Two side plates of a roller rail, each 4 mm thick, must be held 22 mm apart by the axles of the rollers between them. The plates have 6.2 mm holes. Each roller is 21 mm long with a 10.2 mm bore, must turn freely, and may carry a 50 N sheet. The joint is permanent and must not shake loose on a press. At six axles a rail and four rails a die, we need 240 a year.

If the axle also spaces and fastens the plates, the rail needs no screws that could work loose.

I take 10 mm bright bar in S235 and turn a 6 mm tenon on each end. The shoulders are 22 mm apart and set the distance between the plates, so riveting can't pinch the roller, which keeps 1 mm of end play. The tenons pass through the plates and are riveted over into heads 9 mm across and 1.2 high. Mild steel spreads cold without cracking, which a hardened pin wouldn't.

Strength is no issue. 50 N in the middle of 22 mm gives 275 N·mm, or under 3 MPa in the 10 mm body, and each tenon shears at about 1 MPa.

The model, in OpenSCAD:

```openscad
// Rail axle. Both tenons are riveted over the cheeks.

$fn = 96;

POST = 22;
ROLLER_AXLE = 10;
TENON_D = 6;
RIVET_D = 9;
RIVET_H = 1.2;
CHEEK_T = 4;

// A round piece from its half section, [radius, z].
module turned(profile) {
    rotate_extrude() polygon(profile);
}

// One diameter of a half section, with an optional chamfer at the top.
function step(d, z0, z1, c1 = 0) = concat(
    [[d / 2, z0], [d / 2, z1 - c1]],
    c1 > 0 ? [[d / 2 - c1, z1]] : []
);

RAIL_HALF = POST / 2 + CHEEK_T;
AXLE_BODY = step(ROLLER_AXLE, -POST / 2, POST / 2);

module bar(outside) {
    turned(concat(
        [[0, outside[0][1]]],
        outside,
        [[0, outside[len(outside) - 1][1]]]
    ));
}

end = concat(
    step(TENON_D, POST / 2, RAIL_HALF),
    step(RIVET_D, RAIL_HALF, RAIL_HALF + RIVET_H, RIVET_H / 2)
);

bar(concat(
    [for (i = [len(end) - 1 : -1 : 0]) [end[i][0], -end[i][1]]],
    AXLE_BODY,
    end
));
```
